We need 1,600 push buttons a year for the hand grip of a welding robot, worked with a gloved thumb. Each lies in an oval recess with a flat floor, 34.4 x 22.4 mm, that opens slightly outward; the grip's surface is 4.1 mm above that floor in the middle. The grip is round, 68 mm across at its waist, and the oval's long way lies round it, so the surface falls away and the recess runs out at both ends, about 16 mm from its middle. A hole of about 7 mm in the middle of the floor leads through a 2 mm wall to a small switch just behind it. Dust, oil and splashes must not get in through the hole, and the welder should find the button without looking.

The button has to bend, return and seal in one piece, so it is moulded in nitrile rubber, which stands oil.

Its foot is an oval of 34 x 22 mm, 0.2 mm clear of the recess wherever that has a wall, and the sides lean in for release. At both ends, where it has none, a whole oval would hang 0.9 mm over the edge of the floor, and a glove could catch it there and peel it off. So both tips are cut off square, 31.5 mm apart, which keeps them about 0.2 mm inside that edge; the rest of the oval still centres the button. The cut ends are upright, but only 4 mm high, and rubber releases from that without a lean. The top is domed to a 43 mm radius and 7 mm high in the middle, so it stands 2.9 mm proud and a glove can find it.

A hollow, 16 mm wide and 3.5 mm deep, leaves 3.5 mm of rubber over the middle to flex. Round it at least 3 mm of flat foot remains for adhesive, which closes the hole against splashes.

A plunger in the hollow, 4.6 mm at its tip, reaches 2.5 mm below the foot. That is 0.5 mm past the wall, where the switch is, and it has about 1 mm of play round it in the hole.

The model, in CadQuery:

```python
"""Button."""

import cadquery as cq

CAP_WAIST_D = 68
BUTTON_W = 34
BUTTON_H = 22
BUTTON_ENDS = 31.5  # from one cut tip to the other
BUTTON_SEAT = 30

dome = cq.Workplane("XZ", origin=(0, 0, -BUTTON_SEAT - 6)).sphere(CAP_WAIST_D / 2 + 9)
recess = cq.Solid.makeCone(8, 7, 3.5)
pin = cq.Solid.makeCone(2.3, 2.6, 7, pnt=cq.Vector(0, 0, -2.5))

result = (
    cq.Workplane("XY")
    .ellipse(BUTTON_W / 2, BUTTON_H / 2)
    .workplane(offset=12)
    .ellipse(BUTTON_W / 2 - 1, BUTTON_H / 2 - 1)
    .loft()
    .intersect(dome)
    .intersect(cq.Workplane("XY").box(BUTTON_ENDS, 30, 30))  # keeps the tips on the recess's floor
    .cut(recess)
    .union(cq.Workplane(obj=pin))  # presses the switch
)
```
